An exhaust elbow stands on the thin sheet roof of a hood and reaches out sideways to its pipe. Left alone it would rock on that roof. This part ties the elbow's upright leg to the hood's back.

Sizes are from the hood's roof and from the outer face of its upright back plate:

- The elbow's leg is 50.8 mm in diameter. Its axis is 34 mm in front of that face, and it is straight up to 67 mm above the roof.
- The back plate is 1.5 mm sheet and ends level with the roof. Its straight top edge is about 50 mm long, centred on the elbow.

The elbow and its flange weigh 0.76 kg, with their centre of mass 42 mm to the side, parallel to the back plate. That makes 0.76 x 9.81 x 0.042 = 0.31 N·m to hold. The place is in room air above the furnace. 240 are needed each year.

The elbow tips parallel to the hood's back, so I put a flat leg in that plane, where the load meets it edgewise. The leg is 23 mm wide, of 1.5 mm 316L sheet, laser cut and folded once.

It lies on the back plate's outer face, overlaps it by 8 mm for welding, and rises 44 mm above the roof. At that height 0.31 N·m becomes 0.31 / 0.044 = 7 N. The stress where the leg leaves the hood is 310 N·mm / (1.5 x 23² / 6) = 2.3 MPa, far below yield. Turned flat to the load, the same strip would be over 200 times less stiff.

The top folds forward into a lip that bridges the gap to the tube. Its end is cut to a 25.4 mm radius and meets the elbow along about 24 mm, so the weld has no gap to fill. At 44 mm up, the lip touches the straight part of the leg, below the bend.

CAD program (FreeCAD, mm):

```python
"""Elbow bracket. Stays the elbow against the hood's back.

The hood's roof lies at z = 301 and the outer face of its back plate at y = 38.5; the elbow stands on the +y side, at x = 0.
"""

import math

import FreeCAD as App
import Part
from FreeCAD import Vector

SHEET = 1.5
BAY_Y = 35.5  # two sheets short of the back plate's outer face
HOOD_Y = BAY_Y + 2 * SHEET
ELBOW_D = 50.8
ELBOW_Y = 72.5
BRACKET_W, BRACKET_TOP, BRACKET_FOOT, BRACKET_LIP = 23, 345, 293, 14

x = -BRACKET_W / 2
back = HOOD_Y - SHEET
tip = HOOD_Y - SHEET / 2 + BRACKET_LIP
under = BRACKET_TOP - SHEET

# The bend, with both radii about one centre
inner, outer = SHEET, 2 * SHEET
bend = Vector(x, back + outer, BRACKET_TOP - outer)
diagonal = Vector(0, -math.sqrt(0.5), math.sqrt(0.5))

p1 = Vector(x, back, BRACKET_FOOT)
p2 = Vector(x, back, bend.z)
p3 = Vector(x, bend.y, BRACKET_TOP)
p4 = Vector(x, tip, BRACKET_TOP)
p5 = Vector(x, tip, under)
p6 = Vector(x, bend.y, under)
p7 = Vector(x, HOOD_Y, bend.z)
p8 = Vector(x, HOOD_Y, BRACKET_FOOT)

profile = Part.Wire([
    Part.LineSegment(p1, p2).toShape(),
    Part.Arc(p2, bend + diagonal * outer, p3).toShape(),
    Part.LineSegment(p3, p4).toShape(),
    Part.LineSegment(p4, p5).toShape(),
    Part.LineSegment(p5, p6).toShape(),
    Part.Arc(p6, bend + diagonal * inner, p7).toShape(),
    Part.LineSegment(p7, p8).toShape(),
    Part.LineSegment(p8, p1).toShape(),
])
bracket = Part.Face(profile).extrude(Vector(BRACKET_W, 0, 0))

elbow = Part.makeCylinder(ELBOW_D / 2, 3 * SHEET, Vector(0, ELBOW_Y, BRACKET_TOP - 2 * SHEET))
bracket = bracket.cut(elbow)

result = bracket
Part.show(result)
```
